A mower's blade motor needs a sealed housing that also hangs the cutting deck. In mm, z up from the blade's underside, x forward from the shaft:

- Motor: 50 across, 66 long, its face at z = 27.5, 20 mm spigot 2 high, four M4 threads on a 40 circle, 8 mm shaft. It sheds 10 W.
- Deck: bears at z = 24 round a 49 hole; three M4 screws from below at radius 29.3, at 0, 120 and 240 degrees. Its socket, 70.5 across at z = 24, widens 1.2 degrees a side for 8 mm.
- Cap: flat face at z = 94, a 67.6 plug 2 deep, three M3 screws at radius 44, at 60, 180 and 300 degrees.
- Two links, 36 wide, on 6 mm pins at x = 47, z = 46 and 84; the pins suit 42.8 over the fork. Up to 210 N per pin.
- Below z = 24, only a neck under 30 across, down to z = 15.
- Keep within radius 50, except at the links.
- Rain, wet clippings. 30,000 a year.

A closed housing must lose 10 W through its own skin, so it has to be metal. Pressure die casting in A380 gives thin walls, fins and link cheeks in one shot. Wall, 16 fins and cheeks expose roughly 0.03 m²; at 10 W/m²K that is a rise of about 33 K.

The wall is 2.5 mm. It drafts 1.2 degrees inside and out, opening to a 68 mm bore at the rim, where the die parts. The fins run along the draw. Two cheeks reach forward to the pins; their draft thins them from 3.4 mm at the rim to 2.3 mm at the lower pin.

Water gets no path in. A 28 mm neck holds a shaft seal of 8 x 22 x 7 mm. Its seat is bored to 22 H8, up to 0.033 mm over: a rubber-covered seal is itself made 0.15 to 0.3 mm over 22, so it is squeezed by 0.12 to 0.3 mm. In a seat of 21.8 mm that would be 0.35 to 0.5 mm, and the seal could tear or tilt as it is pressed in. The rim has a 1.5 mm deep groove for a 2 mm O-ring. Each motor screw has a seat for its own small O-ring, and the deck's M4 threads end blind in pads inside.

Motor spigot and seal seats are bored in one set-up, so that seal and shaft share an axis. Pin holes and threads are drilled in a jig.

The part in CadQuery (millimetres):

```python
"""Motor cup."""

import math
import cadquery as cq

WALL = 3.5
DRAFT = 1
CLEAR = 4.4
SMALL_BOSS = 6.4
SCREW_RING_SEAT = (6.4, 0.8)
BLADE_X = -125
CUT_HIGH = 60
SEAL_D = 22
SEAL_W = 7
NOSE_D = 28
SEAL_SEAT = SEAL_D  # bored H8; the seal's rubber jacket is made oversize for its squeeze
LINK = 120
PIVOT_X = 42
PIVOT_Z = (106, 144)
PIN_HOLE = 6.2
CHEEKS = 42.8
DECK_TOP = 24
DECK_SCREWS_R = 29.3
CUP_R, CUP_BORE, CUP_DRAFT, CUP_RIM, CUP_FLANGE_R, CUP_FINS = 36.5, 68, 1.2, 94, 41.5, range(45, 316, 15)
CAP_SCREWS_R = 44
CUP_BOSS_H = 9
DECK_TAP = (8, 10)
O_RING, SEAL_Z = (72, 2), 16
MOTOR_PCD = 40
MOTOR_SPIGOT = 20
CUP_PIN_X = PIVOT_X - LINK - BLADE_X
CUP_PINS_Z = [z - CUT_HIGH for z in PIVOT_Z]


def tan(degrees):
    return math.tan(math.radians(degrees))


def post(d, z0, z1, draft=DRAFT):
    """A round boss or hole, d across at z0, that narrows by its draft toward z1."""
    height = abs(z1 - z0)
    radii = (d / 2, d / 2 - height * tan(draft))[:: 1 if z1 > z0 else -1]
    return cq.Workplane(obj=cq.Solid.makeCone(*radii, height, cq.Vector(0, 0, min(z0, z1))))


def bore(d, z0, z1):
    return cq.Workplane("XY", origin=(0, 0, z0)).circle(d / 2).extrude(z1 - z0)


def gusset(start, end, z0, z1, tip, thick=2.2):
    """A rib along X from start to end at z0, drafted toward z1, where it ends at tip."""
    slim = abs(z1 - z0) * tan(0.6)
    middle = (start + end) / 2
    return (
        cq.Workplane("XY", origin=(middle, 0, z0))
        .rect(end - start, thick)
        .workplane(offset=z1 - z0)
        .center((start + tip) / 2 - middle, 0)
        .rect(tip - start - 2 * slim, thick - 2 * slim)
        .loft()
    )


def oblong(length, width, radius=0):
    sketch = cq.Sketch().rect(length, width)
    return sketch.vertices().fillet(radius) if radius else sketch


def prism(length, width, z0, z1, draft=DRAFT, radius=0, x=0, y=0):
    """An oblong at z0, carried to z1 and narrowing by its draft."""
    slim = abs(z1 - z0) * tan(draft)
    start = oblong(length, width, radius)
    end = oblong(length - 2 * slim, width - 2 * slim, radius - slim if radius else 0)
    return (
        cq.Workplane("XY")
        .placeSketch(start, end.moved(cq.Location(cq.Vector(0, 0, z1 - z0))))
        .loft(ruled=True)
        .translate((x, y, z0))
    )


def polar(tool, radius, count, start=0):
    """Copies of the tool, turned about Z."""
    return (
        cq.Workplane("XY")
        .polarArray(radius, start, 360, count)
        .eachpoint(lambda loc: tool.val().moved(loc))
    )


def cup_casting():
    """The motor's face is screwed to its floor, which the blade fans from beneath; wall and fins give off the rest of the motor's 10 W."""
    floor, under_rim, cheek = DECK_TOP + WALL, CUP_RIM - 4, 3.4

    pillar = prism(14, 7.6, floor, DECK_TOP + DECK_TAP[1] + 3, 3, radius=3.7, x=3.2)  # for the deck's screws
    room = (
        post(CUP_BORE, CUP_RIM, floor, CUP_DRAFT)
        .cut(polar(pillar, DECK_SCREWS_R, 3))
        .edges("<Z")
        .fillet(0.8)
    )

    cup = post(2 * CUP_R, CUP_RIM, DECK_TOP, CUP_DRAFT)
    for y in ((CHEEKS - cheek) / 2, (cheek - CHEEKS) / 2):
        cup = cup.union(
            prism(CUP_PIN_X + 9 - 26, cheek, CUP_RIM, CUP_PINS_Z[0] - 9, 0.65, x=(CUP_PIN_X + 9 + 26) / 2, y=y)
        )
    fin = gusset(CUP_R - 3, CUP_FLANGE_R - 0.5, CUP_RIM, DECK_TOP + 12, CUP_FLANGE_R - 1, 2.8)
    for angle in CUP_FINS:
        if (angle - 60) % 120:
            cup = cup.union(fin.rotate((0, 0, 0), (0, 0, 1), angle))
    cup = (
        cup.edges()
        .filter(
            lambda e: e.BoundingBox().zlen > 30
            and math.hypot(e.Center().x, e.Center().y) < CUP_R
            and abs(e.Center().y) > 1
        )
        .fillet(0.8)  # the roots of fins and cheeks
    )

    lug = prism(12, SMALL_BOSS + 0.6, CUP_RIM, under_rim, radius=SMALL_BOSS / 2, x=-2.5)
    boss = post(SMALL_BOSS, under_rim + 1, CUP_RIM - CUP_BOSS_H, 2)
    cup = (
        cup.union(post(2 * CUP_FLANGE_R, CUP_RIM, under_rim))
        .union(polar(lug, CAP_SCREWS_R, 3, 60))
        .union(prism(22, 8, CUP_RIM, under_rim, radius=1, y=CUP_FLANGE_R - 3.5))  # a flat for the gate
        .union(post(NOSE_D, DECK_TOP, SEAL_Z - 0.4, 1.6))  # takes the shaft seal
        .union(polar(boss, CAP_SCREWS_R, 3, 60))
        .cut(room)
        .cut(post(MOTOR_SPIGOT - 0.3, floor, SEAL_Z, 3))
        .cut(post(SEAL_SEAT - 0.2, SEAL_Z - 0.4, SEAL_Z + SEAL_W, 3))
        .cut(post(SEAL_D + 0.8, SEAL_Z - 0.4, SEAL_Z + 1.8, 20))
    )

    ring = (O_RING[0] + O_RING[1]) / 2
    groove = (
        cq.Workplane("XZ")
        .polyline([
            (ring - 1.45, CUP_RIM),
            (ring - 1.2, CUP_RIM - 1.5),
            (ring + 1.2, CUP_RIM - 1.5),
            (ring + 1.45, CUP_RIM),
        ])
        .close()
        .revolve(360, (0, 0, 0), (0, 1, 0))
    )
    return (
        cup.cut(groove)
        .cut(polar(post(SCREW_RING_SEAT[0], floor, floor - SCREW_RING_SEAT[1], 5), MOTOR_PCD / 2, 4, 45))
        .cut(polar(post(CLEAR + 0.3, floor, DECK_TOP, 3), MOTOR_PCD / 2, 4, 45))
    )


def make_motor_cup():
    pins = (
        cq.Workplane("XZ")
        .pushPoints([(CUP_PIN_X, z) for z in CUP_PINS_Z])
        .circle(PIN_HOLE / 2)
        .extrude(CHEEKS, both=True)
    )
    return (
        cup_casting()
        .cut(bore(MOTOR_SPIGOT + 0.1, SEAL_Z, DECK_TOP + WALL))
        .cut(bore(SEAL_SEAT, SEAL_Z, SEAL_Z + SEAL_W))
        .cut(polar(bore(3, CUP_RIM - CUP_BOSS_H, CUP_RIM), CAP_SCREWS_R, 3, 60))
        .cut(polar(bore(4, DECK_TOP, DECK_TOP + DECK_TAP[0]), DECK_SCREWS_R, 3))
        .cut(polar(bore(3.3, DECK_TOP, DECK_TOP + DECK_TAP[1]), DECK_SCREWS_R, 3))
        .cut(pins)
    )


result = make_motor_cup()
```
